- Closes the underside of a vacuum pump, holds its lower bearing carrier and returns oil to a sump. 600 a year.
- Heights run from the body's bottom face; angles anticlockwise from the front, seen from above.
- Body: 59.91 bore; O-ring at 68 to 74 diameter; M4 threads at 60°, 180°, 300° on 82. Six M5 screws pass upward on 126, from 30°. A 138 cooling band is trapped above.
- Carrier: 33.6 diameter, from 13 below to 0.5 above, on two 2 mm O-rings with 30.5 roots, squeezed about 12%.
- Spring below it: 30 outside, 25 inside, 18 long, 90 N.
- Pickup: 14 diameter, turning on the axis.
- Sump: face 19 below, 51.4 mouth, 66 rim; M6 screws at 0°, 120°, 240° on 82.
- Stand: face 12 below, 94 opening; four M4 on 103, from 45°.
- Dip tube: 3 diameter, radius 22, 165°, reached from the side.

One turned piece keeps the body spigot, carrier bore and spring seat coaxial. Bare 6061 suits vacuum and needs no coating.

The carrier bore is 34: (34 − 30.5) / 2 leaves 1.75 mm for a 2 mm ring, a 12.5% squeeze. Its mouth flares at 30° so the rings enter uncut. Below, a 31 bore guides the spring, and its step stops the carrier after 0.6 mm. A 2 mm lip with a 24 hole seats the spring and clears the pickup.

The 59.85 spigot is hollowed into a funnel that leads oil to the bearing first. Two 4 mm spillways at radius 23.5 take the excess straight into the sump.

The sump's O-ring groove is 1.5 deep, for a 25% squeeze. A long side drilling meets the dip tube's hole, and an M5 plug on an O-ring closes it. The stand's M4 drillings break through the 12 mm plate, but outside both seals.

The model, in OpenSCAD:

```openscad
// Base plate. z = 0 is its face on the stand, 12 below the body's bottom face.

$fn = 96;
eps = 0.01;

OD = 138;
EDGE = 0.4;
LEAD_IN = 1.5;  // where a bore slides over an O-ring
LEAD_SLOPE = tan(30);
SLIP = 0.06;
LOOSE = 0.2;
SHRINK = 0.03;
// By thread size
CLEAR = [[4, 4.5], [5, 5.5]];  // clearance holes
SUNK_D = [[4, 8], [5, 9.5]];  // counterbores in the base plate
SUNK_H = [[4, 14], [5, 6]];
TAPPED = [[4, 10], [5, 11], [6, 12]];  // depths of blind threads
RUN_OUT = 3;  // tap drills go so much deeper
CORE = [[4, 3.3], [5, 4.2], [6, 5]];
GLAND = 1.5;
GLAND_W = 3;
STAND_PCD = 103;
BASE_H = 12;
BOSS_D = 94;
BOSS_H = 7;
BASE_PCD = 82;
NOSE_D = 40;
NOSE_H = 21;
NOSE_BORE = 24;
NOSE_LIP = 2;
BASE_SPIGOT = 3;
FUNNEL_D = 56;
SPILL_D = 4;
SPILL_PCD = 47;
SUMP_SEAL = 55;
OIL_PORT_ANGLE = 165;
OIL_PORT_R = 68.5;
PLUG_THREAD = 5;
PLUG_SPOT = 10;
PLUG_GLAND = 7.6;
PLUG_GLAND_H = 0.75;
DIP_R = 22;
DIP_BORE = 2;
DIP_SEAT = 2.95;
TIE_PCD = 126;
MOTOR_D = 60;
MOTOR_SEAT = MOTOR_D - 3 * SHRINK;  // the body's bore, which still grips the motor at 80 C
SEAT_D = 34;
SPRING_L = 18;
FLOAT = 0.6;
THROAT_D = 31;

OIL_PORT_L = OIL_PORT_R - DIP_R + DIP_BORE;
top = BASE_H + BASE_SPIGOT;

// A place on the pump's side: z points outward, y up.
module port(angle, r, z) {
    rotate([0, 0, angle]) translate([0, -r, z]) rotate([90, 0, 0]) children();
}

module around(pcd, count, start = 0) {
    for (k = [0 : count - 1])
        rotate([0, 0, start + k * 360 / count]) translate([0, -pcd / 2, 0]) children();
}

module disc(d, low, high) {
    translate([0, 0, low]) cylinder(d = d, h = high - low);
}

// A blind coarse thread, up into a face.
module tapped(size, face) {
    depth = lookup(size, TAPPED);
    disc(size, face - eps, face + depth);
    disc(lookup(size, CORE), face - eps, face + depth + RUN_OUT);
}

// A clearance hole through the plate, counterbored from below.
module sunk(size, z) {
    disc(lookup(size, CLEAR), z - eps, BASE_H + eps);
    disc(lookup(size, SUNK_D), z - eps, z + lookup(size, SUNK_H));
}

module face_gland(seal, low) {
    rotate_extrude($fn = 240)
        translate([seal / 2, low - eps]) square([GLAND_W, GLAND + eps]);
}

module half_section() {
    rim = OD / 2;
    boss = (BOSS_D - LOOSE) / 2;
    nose = NOSE_D / 2;
    spigot = (MOTOR_SEAT - SLIP) / 2;
    seat = SEAT_D / 2;
    throat = THROAT_D / 2;
    bore = NOSE_BORE / 2;
    stop = NOSE_LIP + SPRING_L - FLOAT - NOSE_H;
    lip = NOSE_LIP - NOSE_H;
    polygon([
        [bore + EDGE, -NOSE_H],
        [nose - EDGE, -NOSE_H], [nose, -NOSE_H + EDGE],
        [nose, -BOSS_H],
        [boss - EDGE, -BOSS_H], [boss, -BOSS_H + EDGE],
        [boss, 0],
        [rim - EDGE, 0], [rim, EDGE],
        [rim, BASE_H - EDGE], [rim - EDGE, BASE_H],
        [spigot, BASE_H],
        [spigot, top - EDGE], [spigot - EDGE, top],
        // This funnel leads the oil to the bearing
        [FUNNEL_D / 2, top], [seat + LEAD_SLOPE * LEAD_IN, BASE_H],
        [seat, BASE_H - LEAD_IN],
        // guides the spring and stops the carrier
        [seat, stop], [throat + EDGE, stop], [throat, stop - EDGE],
        // spring seat
        [throat, lip], [bore + EDGE, lip], [bore, lip - EDGE],
        [bore, -NOSE_H + EDGE]
    ]);
}

difference() {
    rotate_extrude($fn = 240) half_section();
    face_gland(SUMP_SEAL, -BOSS_H);
    around(TIE_PCD, 6, 30) sunk(5, 0);
    around(BASE_PCD, 3, 60) sunk(4, -BOSS_H);
    // Spillways
    around(SPILL_PCD, 2, 90) disc(SPILL_D, -BOSS_H - eps, top + eps);
    around(STAND_PCD, 4, 45) tapped(4, 0);  // the drills break through, outside the seals
    around(BASE_PCD, 3) tapped(6, -BOSS_H);
    // Oil port
    port(OIL_PORT_ANGLE, OIL_PORT_R, BASE_H / 2) {
        disc(PLUG_SPOT, 0, OD);
        disc(PLUG_GLAND, -PLUG_GLAND_H, eps);
        disc(PLUG_THREAD, -lookup(PLUG_THREAD, TAPPED), eps);
        disc(lookup(PLUG_THREAD, CORE), -OIL_PORT_L, eps);
    }
    // Dip tube's seat
    around(2 * DIP_R, 1, OIL_PORT_ANGLE) disc(DIP_SEAT, -BOSS_H - eps, BASE_H / 2);
}
```
